The rotor core of an eight-pole servo motor is 180 mm long and built of 360 sheets. That makes 1,080,000 sheets a year.

Dimensions are from the shaft's axis. The core presses on a steel seat of 52.09 diameter. Keys 8 mm wide lie in one straight line along the shaft, with their tops at radius 29. Each magnet is 32 wide and flat underneath, and that face lies at radius 42. Magnets are bonded on and banded at 97 diameter, and they must be located sideways while the glue sets.

To cancel cogging, the core is split into four equal packs, each pack's magnets standing 3.75 degrees on from the last. The core passes 136 N m at peak and turns at up to 2000 rpm. Keep the rotor light.

At over a million a year, a progressive die is the only sensible process, and a second sheet shape would mean a second die. One sheet must therefore serve all four packs although the keys lie in a straight line.

It has four keyways, roughly a quarter turn apart, each a further 3.75 degrees off its pole. Every pack goes on by a different one. They are 8.1 wide and reach radius 29.3, which clears the key by 0.05 at each side and 0.3 on top.

The outside is 92 mm, with eight flat pockets 32.2 wide cut down to radius 42. The ribs left between them stand about 1.1 high beside each magnet, enough to locate it. The bore is 52.04, for 0.05 of interference on the seat.

Eight 8 mm holes take about 0.55 kg off the core. The 0.5 mm M400-50A strip comes coated with bonding varnish, so packs are pressed and baked without rivets or welds.

The model, in CadQuery:

```python
"""Rotor lamination. A flat pocket locates each magnet between two ribs."""

import math
import cadquery as cq

PRESS, RING_PRESS = 0.05, 0.09  # the sheets' interference on the seat; what the seat measures over its nominal 52
SHEET_T = 0.5
TEETH = 12
ROTOR_D, CORE_SEAT_D, ROTOR_HOLE_D, ROTOR_HOLE_R = 92, 52, 8, 35
POLES = 8
PACKS = 4
MAGNET_W = 32
MAGNET_FLOOR = 42
MAGNET_GAP = 0.2
SKEW_STEP = 360 / math.lcm(TEETH, POLES) / PACKS
CORE_KEY_PLAY = 0.1
KEY = (8, 7, 22)
HUB_KEYWAY = 3.3


def panel(x0, x1, y0, y1, radius):
    return (
        cq.Workplane("XY")
        .moveTo((x0 + x1) / 2, (y0 + y1) / 2)
        .rect(x1 - x0, y1 - y0)
        .extrude(SHEET_T)
        .edges("|Z")
        .fillet(radius)
    )


POLE_ANGLES = range(0, 360, 360 // POLES)
POCKET_W = MAGNET_W + MAGNET_GAP
KEYWAY_ANGLES = [180 / POLES + k * 360 / PACKS + (k - (PACKS - 1) / 2) * SKEW_STEP for k in range(PACKS)]
ROTOR_BORE = CORE_SEAT_D + RING_PRESS - PRESS
SHEET_KEYWAY = (ROTOR_BORE / 2 - 2, CORE_SEAT_D / 2 + HUB_KEYWAY, -(KEY[0] + CORE_KEY_PLAY) / 2, (KEY[0] + CORE_KEY_PLAY) / 2)
MAGNET_POCKET = (MAGNET_FLOOR, ROTOR_D / 2 + 1, -POCKET_W / 2, POCKET_W / 2)

sheet = (
    cq.Workplane("XY")
    .circle(ROTOR_D / 2)
    .circle(ROTOR_BORE / 2)
    .polarArray(ROTOR_HOLE_R, 0, 360, POLES)
    .circle(ROTOR_HOLE_D / 2)
    .extrude(SHEET_T)
)
for cut, angles in ((panel(*SHEET_KEYWAY, 0.3), KEYWAY_ANGLES), (panel(*MAGNET_POCKET, 0.3), POLE_ANGLES)):
    for angle in angles:
        sheet = sheet.cut(cut.rotate((0, 0, 0), (0, 0, 1), angle))

result = sheet
```
